Needed: five booms a year to join the deck of a leaping robot to the crossbar behind it.

Side view, heights from the feet's underside, distances behind the datum. The deck's 1 mm plate has its top face through (1 behind, 17.5 up), falling rearward at 20 degrees. Measured down that slope from there, it has a slot for us, 3.05 mm wide, straight from 14.5 to 18 mm, and ends at 21.7 mm. Between 9.5 and 12.5 mm a bridge takes a nose 3 mm wide and 3.2 mm high.

The crossbar is level, 2 mm thick, its underside 8.2 mm up. At the middle it reaches from 34.4 to 39 mm behind.

Two springs pull the crossbar forward with 18 N in all, along a line from (37.4, 5) to (10.4, 17.4). A landing pushes one rear float up with 1 N, 59 mm behind and 27.5 mm to one side. Deck, bridge and crossbar are ABS.

The springs squeeze this boom between crossbar and deck, and their line runs slightly off its axis. Near the crossbar the offset is about 1.8 mm. A section 3 mm wide and 3.8 mm deep then sees 18 × 1.8 / 7.2 = 4.5 MPa in bending and 1.6 MPa in compression. A landing, 38 mm behind the deck's end, gives 38 / 7.2 = 5 MPa there. Being 27.5 mm to one side, it also twists the boom: 27.5 / (0.22 × 3² × 3.8) = 3.7 MPa in shear. ABS, which yields at about 40 MPa, takes all of this and cements to all three neighbours.

The nose fixes the width at 3 mm, so the boom is a flat profile milled from 3 mm sheet. A peg 3.5 mm long and 1 mm deep drops into the deck's slot and places the boom along the deck. 

At the tail I cut a level step. The crossbar lies on a 2 mm keel, and a 2 mm shoulder stops it from sliding forward. But the springs' line passes below the shoulder and rises, so it lifts the crossbar with 18 × 12.4 / 29.7 = 7.5 N and tips its front edge up, and only cement holds that. The bond on the keel is 3 mm wide and 4.1 mm long, and the line runs 2.7 mm from its middle: 7.5 / 12.3 + 18 × 2.7 / 8.4 = 6.4 MPa at its front edge. A sound solvent weld in ABS takes that, so the whole face must be wetted. The shoulder's face needs cement too, enough to fill its 0.05 mm gap. The relief in the step's corner leaves the keel only 1.5 mm deep, and alone it would take a landing at 25 / 1.13 = 22 MPa in bending and 27.5 / (0.25 × 3 × 1.5²) = 16 MPa in shear, together worth 35 MPa, too near yield. With both faces cemented, keel and shoulder share it 2.5 mm apart: the twist puts 27.5 / 2.5 = 11 N across each, or 11 / 4.5 = 2.4 MPa, and the bending 25 / 2.5 = 10 N along each, or 2.2 MPa. The inner corners of peg and step are relieved for square seating.

The model, in build123d:

```python
"""Tail boom. Drawn in side view: a nose in the bridge, a peg into the deck, and a step for the crossbar.
x is ahead of the datum, so what lies behind it is negative; y is up from the feet's underside."""

from build123d import *

PITCH = 20  # the deck falls rearward at this angle
DECK_HEIGHT = 17.5  # of the deck's top face, 1 behind the datum
DECK_ON_SOLES = Pos(0, -1, DECK_HEIGHT) * Rot(PITCH, 0, 0)


def in_side_view(y, z):
    return tuple((DECK_ON_SOLES * Pos(0, y, z)).position)[1:]


GLUE_GAP = 0.05
RELIEF_D = 1.05  # drilled into the inside corners that take a square mate
DECK_T = 1
DECK_TAIL = -21.7
WALL_BACK = -12.5
BRIDGE_T = 3
BOOM_W, BOOM_H, BOOM_PEG, BOOM_KEEL, BOOM_STUB = 3, 3.2, (-18, -14.5), 2, 1.2
BOOM_FRONT = WALL_BACK + BRIDGE_T
BAR_Y = -39
BAR_MID_W = 4.6
BAR_TOP = 10.2
BAR_T = 2


def reliefs(points):
    with BuildSketch() as holes:
        with Locations(*points):
            Circle(RELIEF_D / 2)
    return holes.sketch


front, seat = BAR_Y + BAR_MID_W + GLUE_GAP, BAR_TOP - BAR_T
nose = [in_side_view(*p) for p in ((DECK_TAIL - 1, 0), (BOOM_PEG[0], 0), (BOOM_PEG[0], -DECK_T), (BOOM_PEG[1], -DECK_T), (BOOM_PEG[1], 0), (BOOM_FRONT, 0), (BOOM_FRONT, BOOM_H), (WALL_BACK, BOOM_H))]
tail = [(front, BAR_TOP), (front, seat), (BAR_Y - BOOM_STUB, seat), (BAR_Y - BOOM_STUB, seat - BOOM_KEEL), (front, seat - BOOM_KEEL)]
with BuildPart() as boom:
    with BuildSketch():
        Polygon(*nose, *tail, align=None)
        add(reliefs([nose[1], nose[4], tail[1]]), mode=Mode.SUBTRACT)
    extrude(amount=BOOM_W)

result = boom.part
```
